After winding, each slot of our stator is still open toward the rotor, and two coils of different phases face each other across it. This part closes the slot and parts the coils. It goes in endways, 45,000 a year.

Sizes are from the shaft axis and from the centre lines of the neighbouring teeth, 40° apart. A 0.5 mm liner covers the slot. The inner faces of its lips are 19.5 mm out, and the lips end 5.8 mm from each tooth's line; its side walls' inner faces lie 3.75 mm from that line. On the slot's middle plane its floor is 27.1 mm out. Liner length is 85.5 mm.

The coils start 20.1 mm out and leave a lane 1.9 mm wide between them. Creepage from wire to steel round the lips must be 3 mm. The winding runs at up to 155 °C, and resin fixes everything afterwards.

A T-shaped section does both jobs: the head closes the mouth, and the blade stands between the phases. It is the same all along, so I draw it as a PPSU profile, good for 155 °C, and cut it to the liner's 85.5 mm.

The head is 0.5 mm thick and lies on the lips between 19.5 and 20 mm out, which leaves 0.1 mm under the coils. It reaches to 3.8 mm from each tooth's line and so laps each lip by 2 mm. With the thickness of head and lip, the way from wire to steel comes to 3 mm.

The blade is also 0.5 mm thick. In a lane of 1.9 mm that leaves about 0.7 mm on each side, so it slides past the wires without scraping their enamel. It ends 26.8 mm out, 0.3 mm short of the liner's floor. All corners are rounded by 0.2 mm.

The part in build123d (millimetres):

```python
"""Slot wedge."""

import math
from build123d import *

SLOTS = 9
STACK = 80.5
SLOT_IN = 19
HALF_SLOT = 180 / SLOTS
LINER_T = 0.5
LINER_R = 0.2
LINER_OVER = 2.5
WEDGE_T, WEDGE_EDGE, WEDGE_TIP = 0.5, 3.8, 26.8  # laps both lips by 2: 3 mm of creepage from the wire to the iron, here as at the ends


def tan(angle):
    return math.tan(math.radians(angle))


def turned(x, y, angle):
    """The point x, y swung about the origin."""
    c, s = math.cos(math.radians(angle)), math.sin(math.radians(angle))
    return x * c - y * s, x * s + y * c


def outline(corners):
    """A closed face through corners (x, y) or (x, y, radius)."""
    with BuildSketch(mode=Mode.PRIVATE) as face:
        points = [c[:2] for c in corners]
        clockwise = sum(a[0] * b[1] - a[1] * b[0] for a, b in zip(points, points[1:] + points[:1])) < 0
        Polygon(*(points[::-1] if clockwise else points), align=None)
        for corner in corners:
            if len(corner) > 2:
                fillet(face.vertices().sort_by_distance((*corner[:2], 0))[0], corner[2])
    return face.sketch


def wedge_corners():
    """A head that lies on both lips of the liner, and a blade that parts the slot's two phases."""
    low, high, half = SLOT_IN + LINER_T, SLOT_IN + LINER_T + WEDGE_T, WEDGE_T / 2
    secant = 1 / math.cos(math.radians(HALF_SLOT))
    side = [(*turned(low, -WEDGE_EDGE, HALF_SLOT), LINER_R), (*turned(high, -WEDGE_EDGE, HALF_SLOT), LINER_R),
            (high * secant - half * tan(HALF_SLOT), half, LINER_R), (WEDGE_TIP, half, LINER_R)]
    return [(low * secant, 0, LINER_R), *side, *[(x, -y, radius) for x, y, radius in reversed(side)]]


with BuildPart() as wedge:
    extrude(outline(wedge_corners()), amount=STACK + 2 * LINER_OVER)

result = wedge.part
```
